A cleaning roller gets up to 0.1 N m from a row of gears in a nylon (PA6) case, and this part closes that case and bears the shafts' outer ends. From the roller's axis the row rises at 40 degrees, with shafts at 0, 18.25, 31.25 and 42.75 mm, of which the last is the motor's and needs no bearing in the lid; measured from its back, the case (22.4 mm wide at -11.6 along the row, 30 at 57.25, walls 1.8) ends at 10.3 mm, the gears at 12.4 and the 2 mm pins of the two middle shafts at 13.6, while pilot holes for 2.2 mm screws lie at (11, 11.8), (25, -12.6) and (54.25, 0) along and across the row. The roller's gear has 34 teeth of module 0.5 from 8.9 to 12.4, a cup of 10.8 mm bore open toward the lid down to 8.5, and in it a 4 mm steel pin for a 7 × 4 bush; the floor of the robot's chassis lies 6.5 mm below that axis, with a trough of 9.8 mm radius about the axis for the gear. Hair and grit surround it; 60,000 a year.

The roller's gear has up to 0.1 / 0.0085 = 12 N at its teeth. I want its bearing in the plane of the teeth, so that the load can't tilt it. A 10 mm boss therefore reaches from the lid into the gear's cup, down to 8.75, and holds the bush at 8.9 to 12.9. It clears the cup by 0.4 mm all round and its bottom by 0.25. The bush carries the 12 N at under 1 MPa.

The lid is moulded in PA6 like the case, so both swell alike in damp air and the shafts stay parallel. The middle pins end in blind holes, closed by 0.7 mm of plastic, so they can't work out and hair can't get in.

Two lips reach 1.5 mm into the case near the motor's end and line it up. At the bottom I cut the lid off flat at 6.5 mm below the roller's axis, where the floor is.

CAD program (CadQuery, mm):

```python
"""Drive lid."""

import math
import cadquery as cq

WALL = 2.5
DRAFT = 0.7
FLOOR = 10  # ground clearance
SIDES = (-1, 1)
SMALL = dict(d=2.2, length=6.5, head=4.2, high=1.83, pilot=1.75, clear=2.6, boss=5.2)
MODULE = 0.5
PINION = 13
WHEEL_TEETH = (27, 33, 39, 47)  # gears of the robot's drive wheels; this row shares the one with 33 teeth
CASE_SPLIT = 10.3
CASE_ROOF = 12.9
CASE_DEPTH = 14.5
GEAR_Z = 2.1
GEAR_LENGTH = 10.3
PIN_D = 2
PIN_Z = 0.6
LID_PAD, LID_SEAT = GEAR_Z + GEAR_LENGTH + 0.15, CASE_SPLIT + 2
BUSH_D = 7
ROLLER_Z = 19
DRIVE_RISE = 40
IDLER_TEETH = 39
ROLLER_TEETH = 34
DRIVE_SHAFTS = [sum((ROLLER_TEETH + IDLER_TEETH, IDLER_TEETH + PINION, WHEEL_TEETH[1] + PINION)[:k]) * MODULE / 2 for k in range(4)]
DRIVE_PIN = 13
JOURNAL_Z = 8.5


def at(z):
    return cq.Workplane("XY", origin=(0, 0, z))


def discs(d, places, z0, z1, draft=0):
    """Upright discs from z0 to z1, narrowing by the draft."""
    return at(z0).pushPoints(places).circle(d / 2).extrude(z1 - z0, taper=draft)


def seat(d, mouth, end, grip):
    """A bore for a press fit: a tapered lead-in from its mouth, parallel over the grip."""
    start = end + math.copysign(grip, mouth - end)
    return (
        cq.Workplane("XZ")
        .polyline([(0, mouth), (d / 2 + 0.2, mouth), (d / 2, start), (d / 2, end), (0, end)])
        .close()
        .revolve(360, (0, 0, 0), (0, 1, 0))
    )


# The drive lies along x until the lid is turned to its rise.
DRIVE_SCREWS = [(11, 11.8), (25, -12.6), (DRIVE_SHAFTS[3] + 11.5, 0)]


def drive_outline():
    far = DRIVE_SHAFTS[3]
    wire = cq.Wire.makePolygon(
        [(-11.6, -11.2, 0), (far + 14.5, -15, 0), (far + 14.5, 15, 0), (-11.6, 11.2, 0)], close=True
    )
    wire = wire.fillet2D(10.4, [v for v in wire.Vertices() if v.X < 0])
    return wire.fillet2D(13.4, [v for v in wire.Vertices() if v.X > far])


outline = drive_outline()


def grown(by, z):
    """The outline at height z, offset and ready to extrude."""
    wires = outline.offset2D(by) if by else [outline]
    return at(z).newObject([w.moved(cq.Location((0, 0, z))) for w in wires]).toPending()


pins = [(DRIVE_SHAFTS[1], 0), (DRIVE_SHAFTS[2], 0)]
spans = [(40, k * 13) for k in SIDES]

# The shallow half
lid = (
    grown(0, CASE_SPLIT)
    .extrude(CASE_DEPTH - 1.4 - CASE_SPLIT, taper=DRAFT)
    .union(discs(6.6, DRIVE_SCREWS, CASE_SPLIT, CASE_DEPTH - 1.4, DRAFT))
    .union(grown(-0.1, CASE_DEPTH - 1.4).extrude(1.4, taper=45))
)
room = (
    grown(-1.8, CASE_SPLIT)
    .extrude(CASE_ROOF - CASE_SPLIT)
    .cut(discs(5.6, DRIVE_SCREWS, CASE_SPLIT - 1, CASE_ROOF + 1))
)
lid = lid.cut(room).union(discs(4.2, pins, LID_PAD, CASE_ROOF + 1))

# Lips that lap into the other half
lip_top = CASE_ROOF + 0.2
lip_drop = CASE_SPLIT - 1.5 - lip_top
lips = (
    grown(-1.9, lip_top)
    .extrude(lip_drop, taper=DRAFT)
    .cut(grown(-3.1, lip_top).extrude(lip_drop, taper=-DRAFT))
    .intersect(at(lip_top).pushPoints(spans).rect(20, 14).extrude(lip_drop, taper=DRAFT))
)
lid = lid.union(lips)

# Screw seats and holes
lid = lid.cut(discs(4.6, DRIVE_SCREWS, LID_SEAT, CASE_DEPTH + 1, -2))
lid = lid.cut(discs(SMALL["clear"], DRIVE_SCREWS, CASE_SPLIT - 1, CASE_DEPTH))

# Ribs that join the lips to the wall
rib_height = lip_top - CASE_SPLIT
ribs = (
    grown(-1, CASE_SPLIT)
    .extrude(rib_height)
    .cut(grown(-2.5, CASE_SPLIT).extrude(rib_height))
    .intersect(at(CASE_SPLIT).pushPoints(spans).rect(20, 14).extrude(rib_height))
)
lid = lid.union(ribs)

lid = lid.cut(discs(PIN_D + 0.1, pins, CASE_SPLIT, PIN_Z + DRIVE_PIN + 0.2))  # blind like the case's, so the pins are shut in
lid = lid.union(discs(10, [(0, 0)], CASE_ROOF + 0.2, JOURNAL_Z + 0.25, DRAFT))
lid = lid.cut(seat(BUSH_D - 0.09, JOURNAL_Z + 0.25, CASE_ROOF, 3.3))

lid = lid.rotate((0, 0, 0), (0, 0, 1), DRIVE_RISE)

# The roller's gear dips through here into the chassis's trough.
clearance = cq.Workplane("XY").box(40, FLOOR + WALL - ROLLER_Z + 20, 30, centered=False).translate((-20, -20, -10))
result = lid.cut(clearance)
```
